A heat-resistant drone's belly is a soft foam shell that cannot take screws, and this part, one per aircraft and 100 a year, lets it hang from the chassis and come off for service. M3 screws come down through the chassis's top plate at (±45, ±30) mm from the centre; the belly's flat floor lies 35 mm below that plate's underside, and the part is bonded to it. Between them a carrier plate, its underside 32.2 mm below the same datum, has 7.8 mm holes on the same four centres, with screw heads, nuts and screw ends up to 2.2 mm deep under it at (±15.3, ±15.3), (26.5, ±22), (51.5, ±22), (±52.4, ±67.0) and (±38.7, ±86.7). A 2.5 mm probe at (35, 29) and a 2 mm tube at (-33, 8) rise through the floor; the load is the belly's weight, under 0.2 kg, at up to about 55 °C.

The foam needs a wide bond and the screws need firm threads, so I join four posts to a flat base and print them as one piece in PA12 powder. A hundred a year does not pay for a mould.

The posts are 7 mm across, which leaves 0.4 mm all round in the carrier's holes, and 35 mm tall, so they meet the top plate as the base meets the floor. Each has a 4 mm hole for an M3 insert at its top. The hole runs right through, so loose powder falls out. A 0.5 mm chamfer leads the posts through the carrier.

The base is 2 mm thick in a gap of 2.8 mm. Two rails of 6 x 112 mm and two 6 mm cross bars spread the bond, and they run beside the screw heads and nuts, not under them.

The part in build123d (millimetres):

```python
"""Lower frame. Bonded into the belly; its posts hang from the top plate. z points up, and z = 0 lies 59.5 below that plate's underside."""

from build123d import *

SEAM = 44  # half way between the carrier's top and the top plate's underside
BELLY_FLOOR = 24.5
BLOCK_HALF = 15.5
DECK_Z = SEAM + BLOCK_HALF
POSTS, POST_D = [(sx * 45, sy * 30) for sx in (-1, 1) for sy in (-1, 1)], 7
ON_FLOOR = (Align.CENTER, Align.CENTER, Align.MIN)

x, y = POSTS[-1]
with BuildPart() as frame:
    with BuildSketch(Plane.XY.offset(BELLY_FLOOR)):
        with Locations((-x, 0), (x, 0)):
            RectangleRounded(6, 112, 2)
        with Locations((0, -y - 8), (0, y + 8)):
            Rectangle(2 * x, 6)
    extrude(amount=2)
    with Locations(*[(*post, BELLY_FLOOR) for post in POSTS]):
        Cylinder(POST_D / 2, DECK_Z - BELLY_FLOOR, align=ON_FLOOR)
    chamfer(frame.edges().group_by(Axis.Z)[-1], 0.5)
    with Locations(*[(*post, DECK_Z) for post in POSTS]):
        Hole(2)  # M3 inserts; open below, for the powder

result = frame.part
```
